This shaft turns a handwheel's motion into table travel, 4 mm a turn, right-handed. All positions are from the near end block's outer face; the far face is at 254 mm.

- Handwheels with 8 mm bores, 16 mm deep, fit outside both faces, on 2 x 2 x 12 keys.
- Bearings with 10 mm bores sit at 23 to 32 and 222 to 231 mm. M10x1 locknuts, 11.4 mm high, bear on their outer sides, and end play must be adjustable at the far one.
- The Tr14x4 nut, 28 mm long with a 10.2 mm core, works between 62 and 114 mm. It is already in place when the shaft goes in, far end first.
- A 5 mm punch at 38 mm must stop the shaft turning.
- The blocks' passages are 16 mm.

Worst case is 6 Nm at the wheel with 4.7 kN of pull. Reversal play may reach 0.1 mm. We build 200 a year.

Because the nut is already in place, everything beyond the thread at the far end must pass its 10.2 mm core; the largest diameter there is the 10.01 mm bearing seat. So only the near end has a collar, for its locknut to clamp the bearing against. The far seat runs 1 mm past its bearing, which lets that locknut draw up the end play.

The shaft is turned from 14 mm C45 bar, so collar and thread crests keep the bar's size. The thread's flanks are cut 0.08 mm thin, inside the play allowed. Reliefs give the threading tool and the grinding wheel room to run out.

The smallest section under pull is the 8.4 mm relief behind the locknut thread: 4,700 N / 55 mm² = 85 MPa, with 52 MPa of shear from 6 Nm. C45 takes that easily. A 5.1 mm cross hole in the collar accepts the punch.

The model, in build123d:

```python
"""Lead screw. Along z from the near tip, with the keyways toward -x. The thread runs out freely at the far end, where the nut goes on."""

from math import radians, tan
from build123d import *

STROKE = 24
BREAK = 0.5  # chamfer on machined edges and lead-ins
SMALL_BREAK = 0.3  # lead-in where there is little room
M6_CORE = 5.1
TABLE_L = 130
BLOCK_L = 50
SCREW_PASSAGE = 16
CAP_PITCH = 26
HOLDING_HOLE = M6_CORE  # across the screw's collar: a 5 mm punch holds the screw while its locknuts are turned
TR_D, LEAD, TR_ANGLE = 14, 4, 30
TR_PITCH_D = 12
TR_ROOT_D = 9.5
BACKLASH = 0.08  # comes off the screw's flanks
BEARING_ID = 10
BEARING_W = 9
BEARING_X = 23
JOURNAL_D, JOURNAL_L = 7.99, 16
KEY_W, KEY_L, KEYWAY_DEPTH = 2, 12, 1.2  # keys DIN 6885 A 2 x 2 x 12
KEYWAY_W = 1.97  # 2 P9
CENTRE_D, CENTRE_ANGLE = 2.5, 60
SEAT_D = 10.01  # 10 m5
SEAT_SPARE = 1  # the far seat has no collar, and runs on so that its locknut can take up the end play
COLLAR_L = 12  # at the near end only
LOCK_THREAD_L, LOCK_RELIEF_D, LOCK_RELIEF_W = 13, 8.4, 2
SEAT_RELIEF_D, RELIEF_W = 9.6, 1.5  # for the grinding wheel
TR_RELIEF_D, TR_RELIEF_W = 9.3, 8
BODY_L = 2 * BLOCK_L + TABLE_L + STROKE
SCREW_L = BODY_L + 2 * JOURNAL_L
HOLDING_X = (BLOCK_L + CAP_PITCH) / 2
SEAT_AT = JOURNAL_L + BEARING_X
LOCK_AT = SEAT_AT - LOCK_THREAD_L
LOCK_END, SEAT_START = SEAT_AT - LOCK_RELIEF_W / 2, SEAT_AT + LOCK_RELIEF_W / 2
COLLAR_AT = SEAT_AT + BEARING_W
NECK_AT = COLLAR_AT + SEAT_SPARE
HOLDING_AT = JOURNAL_L + HOLDING_X
RELIEF_AT = COLLAR_AT + COLLAR_L
THREAD_AT = RELIEF_AT + TR_RELIEF_W
THREAD_CHAMFER = (TR_D - TR_RELIEF_D) / 2
KEYWAY_AT, KEYWAY_FLOOR = JOURNAL_L / 2, JOURNAL_D / 2 - KEYWAY_DEPTH


def turned(outline):
    """A solid of revolution about z, from its (diameter, z) corners."""
    with BuildPart(mode=Mode.PRIVATE) as solid:
        with BuildSketch(Plane.XZ):
            with BuildLine():
                Polyline([(d / 2, z) for d, z in outline], close=True)
            make_face()
        revolve(axis=Axis.Z)
    return solid.part


def groove_width(d, inside=False):
    """Width of the trapezoidal thread's groove at diameter d, on the screw or inside the nut."""
    flare = (d - TR_PITCH_D) * tan(radians(TR_ANGLE / 2))
    return LEAD / 2 - flare if inside else LEAD / 2 + BACKLASH + flare


def groove_turn(root_d, open_d, inside=False):
    """One turn of that groove, which starts on +x at z = 0."""
    root, mouth = groove_width(root_d, inside) / 2, groove_width(open_d, inside) / 2
    with BuildPart(mode=Mode.PRIVATE) as turn:
        with BuildLine():
            Helix(LEAD, LEAD, TR_PITCH_D / 2)
        with BuildSketch(Plane.XZ):
            Polygon((root_d / 2, -root), (open_d / 2, -mouth), (open_d / 2, mouth), (root_d / 2, root), align=None)
        sweep(is_frenet=True)
    return turn.part


tip = [(0, CENTRE_D / 2 / tan(radians(CENTRE_ANGLE / 2))), (CENTRE_D, 0),
       (JOURNAL_D - 2 * BREAK, 0), (JOURNAL_D, BREAK), (JOURNAL_D, LOCK_AT),
       (BEARING_ID - 2 * BREAK, LOCK_AT), (BEARING_ID, LOCK_AT + BREAK), (BEARING_ID, LOCK_END),
       (LOCK_RELIEF_D, LOCK_END), (LOCK_RELIEF_D, SEAT_START),
       (SEAT_D - 2 * SMALL_BREAK, SEAT_START), (SEAT_D, SEAT_START + SMALL_BREAK)]
collar = [(SEAT_D, COLLAR_AT - RELIEF_W), (SEAT_RELIEF_D, COLLAR_AT - RELIEF_W), (SEAT_RELIEF_D, COLLAR_AT),
          (TR_D, COLLAR_AT), (TR_D, RELIEF_AT), (TR_RELIEF_D, RELIEF_AT)]
neck = [(SEAT_D, NECK_AT), (TR_RELIEF_D, NECK_AT)]
run_out = [(TR_RELIEF_D, THREAD_AT), (TR_D, THREAD_AT + THREAD_CHAMFER)]
groove = groove_turn(TR_ROOT_D, TR_D + BREAK)
with BuildPart() as screw:
    add(turned(tip + collar + run_out + [(d, SCREW_L - z) for d, z in reversed(tip + neck + run_out)]), rotation=(0, 0, 90))
    with Locations([(0, 0, z) for z in range(THREAD_AT - LEAD, SCREW_L - THREAD_AT + 1, LEAD)]):
        add(groove, mode=Mode.SUBTRACT)
    with BuildSketch(Plane.YZ.offset(-KEYWAY_FLOOR)):
        with Locations((0, KEYWAY_AT), (0, SCREW_L - KEYWAY_AT)):
            SlotOverall(KEY_L, KEYWAY_W, rotation=90)
    extrude(amount=-KEY_W, mode=Mode.SUBTRACT)
    with Locations((0, 0, HOLDING_AT)):
        Cylinder(HOLDING_HOLE / 2, SCREW_PASSAGE, rotation=(0, 90, 0), mode=Mode.SUBTRACT)

result = screw.part
```
